- Guards a thruster's nozzle head against sideways knocks where it comes out through a satellite's skin.
- Datum: the outer face of the skin, 1.52 mm sheet, and the centre of its 8 mm hole.
- The head is a 5 mm ball that stands 3.1 mm above the skin.
- Its jet starts near the ball's surface and leans 41° from the skin's normal, along the body. The part must stay out of it.
- M2 nuts sit in the skin 7.7 mm either side of the hole, across the body.
- A folded solar panel passes 4.3 mm above the skin.
- No load but launch shaking at 42 g. One a year.

A plain ring does this, turned and parted off from 6061 bar and then countersunk in a jig.

Its height is 3 mm. That covers the ball's flanks almost to the top and leaves 1.3 mm under the folded panel. The 9 mm bore stands 2 mm clear of the ball all round. The jet's axis leaves the ring's top about 2 mm off centre, against 4.5 mm of bore radius, so the core of the jet passes freely.

The screws set the outside. An M2 countersunk head is 4.5 mm across; at 7.7 mm from the centre it needs the ring to reach past 10 mm. With 22 mm diameter there is metal on both sides of the head, and a 0.5 mm chamfer takes off the outer edge. Both screws lie across the body, out of the jet's way.

CAD program (CadQuery, mm):

```python
"""Nozzle collar."""

import cadquery as cq

CLEAR = {1.6: 1.8, 2: 2.4, 2.5: 2.9, 3: 3.2}  # ISO 273
SINK = 2.24  # ISO 10642 head, in diameters
COLLAR_D, COLLAR_H, COLLAR_BORE = 22, 3, 9
COLLAR_SCREWS = [(0, -7.7), (0, 7.7)]

result = (
    cq.Workplane("XY")
    .circle(COLLAR_D / 2)
    .extrude(COLLAR_H)
    .faces(">Z")
    .chamfer(0.5)
    .faces(">Z")
    .workplane(origin=(0, 0, COLLAR_H))
    .hole(COLLAR_BORE)
    .pushPoints(COLLAR_SCREWS)
    .cskHole(CLEAR[2], SINK * 2, 90)
)
```
